Users unscrew the lower part of a pipette for steam cleaning at 121 °C, and something must then keep the sprung piston in the cylinder, yet come out by hand. Measured from the cylinder's top face, an M14×0.75 thread runs 4 mm down inside a Ø15.7 end, and the piston's Ø12.4 head rises to 3.0 mm below the face in use; with the cylinder off, the spring presses that head on the part with 1.8 N. A Ø3 rod and the air above the piston must pass through the middle, the room above the face is Ø16 and 2.9 mm high, an 8 mm hexagon reaches down through it to 0.1 mm below the face, and yearly need is 20,000.

A screw ring does this job: it holds the piston by its edge and leaves the middle open for rod, hexagon and air. It is injection moulded in PP, which stands steam at 121 °C under a load as small as 1.8 N.

The threaded part reaches 2.8 mm into the cylinder. That leaves 0.2 mm to the piston's head at its highest, so the ring never touches it in use. The opening is Ø10.8 at the lower end and overlaps the Ø12.4 head by 0.8 mm a side. It widens to Ø12.2 at the top, well clear of the hexagon's 9.2 mm corners, and the taper releases the mould's core.

The rim is Ø15.7, flush with the cylinder's end, and 2.6 mm high, which leaves 0.3 mm below the part above. Twelve flutes, 0.4 mm deep, give the fingers a hold.

The model, in FreeCAD:

```python
"""Piston retainer."""

import FreeCAD as App
import Part
from FreeCAD import Vector

RETAINER_D = 15.7
RETAINER_THREAD = 14
RETAINER_L = 2.8
RETAINER_RIM = 2.6
FLUTES = 12

Z = Vector(0, 0, 1)


def section(*points):
    """Half section of a round piece, from (radius, height) points."""
    corners = [Vector(r, 0, z) for r, z in points]
    return Part.Face(Part.makePolygon(corners + corners[:1]))


r, rim = RETAINER_THREAD / 2, RETAINER_D / 2
profile = section((5.4, -RETAINER_L), (r, -RETAINER_L), (r, 0), (rim, 0), (rim, RETAINER_RIM), (6.1, RETAINER_RIM))

# start the turn at the first flute, so that the seam doesn't split the rim
retainer = profile.rotated(Vector(), Z, 15).revolve(Vector(), Z, 360)

flute = Part.makeCylinder(1.1, RETAINER_RIM, Vector(rim + 0.7, 0, 0))
retainer = retainer.cut([flute.rotated(Vector(), Z, 15 + i * 360 / FLUTES) for i in range(FLUTES)])

result = retainer
Part.show(result)
```
